Between the arm and the hand of our cardboard robot there is a gap of 7 mm, bridged only by a paper straw, 6 mm outside with a 0.5 mm wall. The straw is glued into holes of 6.2 mm in the flat ends of arm and hand. I'd like a part that fills the gap round the straw, sets the distance and takes the bending off it.

It can be glued to both flat faces, which are 11.3 mm high at the arm and 10 mm at the hand. Corrugated paper 1.5 mm thick is wound over it afterwards for looks. A child may press the finger tips with 1 N, 37 mm from the arm's end face. It slides over the straw before hand and arm are joined. Two wrists per robot, so 100 a year, used indoors.

A short sleeve does all three jobs. It is a strip of kraft paper 0.25 mm thick, 7 mm wide and about 150 mm long, wound and glued in six turns round a 6.5 mm rod. A single turn of 1.5 mm E-flute board, about 25 mm long, can't be rolled so tightly: the outer liner would need 29.5 mm to close round the sleeve and the inner one has room for only 20 mm, so the seam gapes by nearly 5 mm or the board crumples into the bore. A turned or moulded ring would add another supplier for a part that paper can make.

Inside it is 6.5 mm, so it slides over the 6 mm straw. Outside it is 9.5 mm, which stays within both end faces and gives a ring 1.5 mm wide to glue at each end. Its length is the gap itself, so pushing hand and arm together sets the distance.

The press gives 37 N mm at the arm's face. The straw alone would see 37 x 3 / 33 = 3.4 MPa. The sleeve, taken as solid, has nearly ten times the straw's second moment of area, so it carries most of the load at about 0.5 MPa. The model shows the six turns as one closed tube, without the 0.25 mm steps where the paper starts and ends.

The model, in CadQuery:

```python
"""Wrist."""

import cadquery as cq

PAPER = 0.25  # kraft paper
TURNS = 6  # wound and glued, drawn as one solid wall
ROD_D = 6.5  # the paper is wound round this rod
WRIST_D = ROD_D + 2 * TURNS * PAPER
WRIST_L = 7

result = (
    cq.Workplane("XY")
    .circle(WRIST_D / 2)
    .circle(ROD_D / 2)
    .extrude(WRIST_L)
)
```
